The stator core of a four-pole servo motor is a stack 86.4 mm long, and this is its sheet. At 2,000 motors a year and 240 sheets in each, we need 480,000.

All sizes are from the motor's axis. The aluminium housing has a 63 mm bore and a keyway 4.4 mm wide, whose floor lies 33.1 mm out. The rotor is 32 mm across and must not touch. Six coils give twelve coil sides, evenly spaced, each of 41 turns of 0.75 mm wire fed in from the bore, with 0.25 mm film round it.

Each pole brings 1.35 mWb, at 150 Hz at top speed. The core passes 5.7 N m to the housing, which may be 80 K warmer than at assembly.

At 480,000 a year a progressive die is the obvious tool. M270-35A, 0.35 mm thick, keeps losses low at 150 Hz.

Twelve slots take the twelve coil sides. They widen outward, so the teeth stay parallel at 4.2 mm. Three teeth share a pole's flux: 1.35e-3 / (3 × 0.0042 × 0.084) = 1.28 T on average, over 84 mm of steel. Behind the slots 6.3 mm of yoke carries half the flux at the same level. The slot mouths are 2 mm wide and let the wire in. The 33 mm bore leaves 0.5 mm to the rotor.

The outside is 63.09 mm, for a shrink fit. At 80 K the housing's growth takes 0.06 mm of that 0.09 mm, so an ear 4 mm wide and 1.2 mm high keys each sheet to the housing. Four notches in the rim line the stack up and take its weld beads. They lie behind teeth, where there is most steel.

The part in CadQuery (millimetres):

```python
"""Stator lamination."""

from math import cos, radians, tan
import cadquery as cq

SHEET = 0.35
STATOR_D, STATOR_BORE, SHRINK = 63, 33, 0.09
SLOTS, TOOTH_W, SLOT_GAP, SLOT_IN, SLOT_OUT, SLOT_R = 12, 4.2, 2, 17.6, 25.2, 1
NOTCHES, NOTCH_D = 4, 2.4
EAR_W = 4
EAR_H = 1.2


def keyed_round(diameter):
    """A round with the stator's ear on its underside."""
    ear_reach = STATOR_D / 2 + EAR_H
    return (
        cq.Workplane("XY")
        .circle(diameter / 2)
        .extrude(SHEET)
        .moveTo(0, -ear_reach / 2)
        .rect(EAR_W, ear_reach)
        .extrude(SHEET)
    )


def slot_half_width(x):
    """A slot widens outward, so that the teeth beside it are parallel."""
    half_pitch = radians(180 / SLOTS)
    return x * tan(half_pitch) - TOOTH_W / 2 / cos(half_pitch)


def slot_room(inner):
    """A slot's room from the radius inner outward."""
    low, high = slot_half_width(inner), slot_half_width(SLOT_OUT)
    room = (
        cq.Sketch()
        .polygon([(inner, -low), (SLOT_OUT, -high), (SLOT_OUT, high), (inner, low), (inner, -low)])
        .vertices(">X")
        .fillet(SLOT_R)
        .reset()
    )
    return cq.Workplane("XY").placeSketch(room).extrude(SHEET)


result = (
    keyed_round(STATOR_D + SHRINK)
    .moveTo(0, 0)
    .circle(STATOR_BORE / 2)
    .cutThruAll()
    .polarArray(0, 0, 360, SLOTS)
    .eachpoint(slot_room(SLOT_IN).val(), combine="cut")
    .polarArray(STATOR_BORE / 2, 0, 360, SLOTS)
    .rect(SLOT_OUT - SLOT_IN, SLOT_GAP)
    .cutThruAll()
    .polarArray(STATOR_D / 2, 180 / SLOTS, 360, NOTCHES)  # they line the stack up, and take its weld beads
    .circle(NOTCH_D / 2)
    .cutThruAll()
)
```
